The tail of this drone sits on a single boom. Measure everything from the vertical locking pin, positive aft.

Two split clamps, each 7.9 mm wide and bored 17.46 mm, hold the boom at 0 and −76. The pin runs through a 4 mm sleeve that is bonded across the boom at 0. Two 6.35 mm tail spars cross the boom's axis and bear in both of its walls: the port one at 446, the starboard one at 455, each rising outward at 36° from level. A fairing is bonded round the rear end.

The tail pushes with up to 21 N, at 446. Two servo leads run inside, and their plugs, 2.6 x 7.9 mm in section, have to pass the sleeve. Weight this far aft upsets the balance, so keep it light. One per aircraft, 60 a year.

The clamps set the outside at 17.46 mm; wall and alloy are mine to choose. A 0.7 mm wall in 7075-T6 keeps the tail end light.

The weakest section is at the pin, where two 4.1 mm holes cut the top and bottom of the tube and leave a section modulus of about 102 mm³. There, 21 x 446/102 = 92 MPa, against a yield of about 455. Stiffness is the real price: the tube bends between the clamps too, so the tail moves 21 x 446² x (446 + 76)/(3 x 71,700 x 1,297) = 7.8 mm under full load, before any give in the clamps.

The 16.06 mm bore leaves 6 mm on each side of the sleeve, enough for a plug on edge.

It is stock tube sawn to 554 mm. It ends 4 mm ahead of the front clamp and 15 mm behind the last spar's axis. One jig drills the pin hole and both pairs of spar holes, because their angles to each other set the tail upright. Paint finishes it.

The model, in OpenSCAD:

```openscad
// Boom. Its axis is x, which runs forward, with y to port and z up; the locking pin is at x = -222.

$fn = 96;

GLUE = 0.05;
BOOM_D = 17.462;
BOOM_WALL = 0.7;
BOOM = [-692, -138];
BOOM_CLAMPS = [-222, -146];
SLEEVE_D = 4;
TAIL_ANGLE = 36;
TAIL_SPARS = [-668, -677];
TAIL_SPAR_D = 6.35;
SIDES = [1, -1];
eps = 0.1;

// A tube along x.
module tube(d, wall, start, end) {
    translate([start, 0, 0])
        rotate([90, 0, 90])
            linear_extrude(end - start)
                difference() {
                    circle(d = d);
                    circle(d = d - 2 * wall);
                }
}

// A cutter right through the boom at x, tilted from z about the boom's axis.
module boom_hole(d, x, tilt = 0) {
    translate([x, 0, 0])
        rotate([tilt, 0, 0])
            cylinder(d = d, h = BOOM_D + 2 * eps, center = true);
}

difference() {
    tube(BOOM_D, BOOM_WALL, BOOM[0], BOOM[1]);
    boom_hole(SLEEVE_D + 2 * GLUE, BOOM_CLAMPS[0]);
    for (i = [0, 1])
        boom_hole(TAIL_SPAR_D + 0.05, TAIL_SPARS[i], -SIDES[i] * (90 - TAIL_ANGLE));
}
```
